Seal between the floor of a robot vacuum cleaner and its removable dust bin, round the hole where dusty air enters the bin. Datum: the centre of that hole.

- Hole in both neighbours: 50 x 11 mm, corners 2 mm.
- Gap between the floor and the closed bin: 2 mm.
- The flat underside of the bin extends at least 50 mm to each side, 14 mm to the rear and 15 mm forward.
- The seal stays on the floor when the bin is lifted out, every day.
- Suction: 1 kPa. Dust and grit pass at about 7 m/s.
- The bin may be pushed up with no more than 3 N.
- One per robot, 100,000 a year.

Little force is available, so the material has to be very soft: polyurethane foam that needs 4 kPa at 40% compression. A 3 mm sheet squeezed into the 2 mm gap is compressed by a third.

The outline is 60 x 21 mm, a band of about 5 mm round the hole. Its area is some 660 mm², so it pushes back with less than 660 × 0.004 = 2.6 N. A much wider band would exceed the limit.

The opening is 0.2 mm larger than the hole on every side, so no foam edge hangs in the stream of grit. The outer corners have a radius of 6 mm, which makes them less likely to peel when the bin is lifted.

It is die cut from self-adhesive sheet, and the adhesive keeps it on the floor.

CAD program (build123d, mm):

```python
"""Inlet gasket. +y is forward; the origin lies on the floor, 62.5 mm behind the centre of the hole."""

from build123d import *

SLOT_X, SLOT_Y = 25, (57, 68)  # suction throat: 550 mm2 pass 4 l/s at over 7 m/s
FOAM = 3


def oblong(x0, x1, y0, y1, corner=0):
    """A rectangle between two x and two y."""
    with BuildSketch() as plan:
        with Locations(((x0 + x1) / 2, (y0 + y1) / 2)):
            RectangleRounded(abs(x1 - x0), abs(y1 - y0), corner) if corner else Rectangle(abs(x1 - x0), abs(y1 - y0))
    return plan.sketch


outside = oblong(-SLOT_X - 5, SLOT_X + 5, SLOT_Y[0] - 5, SLOT_Y[1] + 5, 6)
inside = oblong(-SLOT_X - 0.2, SLOT_X + 0.2, SLOT_Y[0] - 0.2, SLOT_Y[1] + 0.2, 2)

with BuildPart() as foam:
    with BuildSketch():
        add(outside)
        add(inside, mode=Mode.SUBTRACT)
    extrude(amount=FOAM)

result = foam.part
```
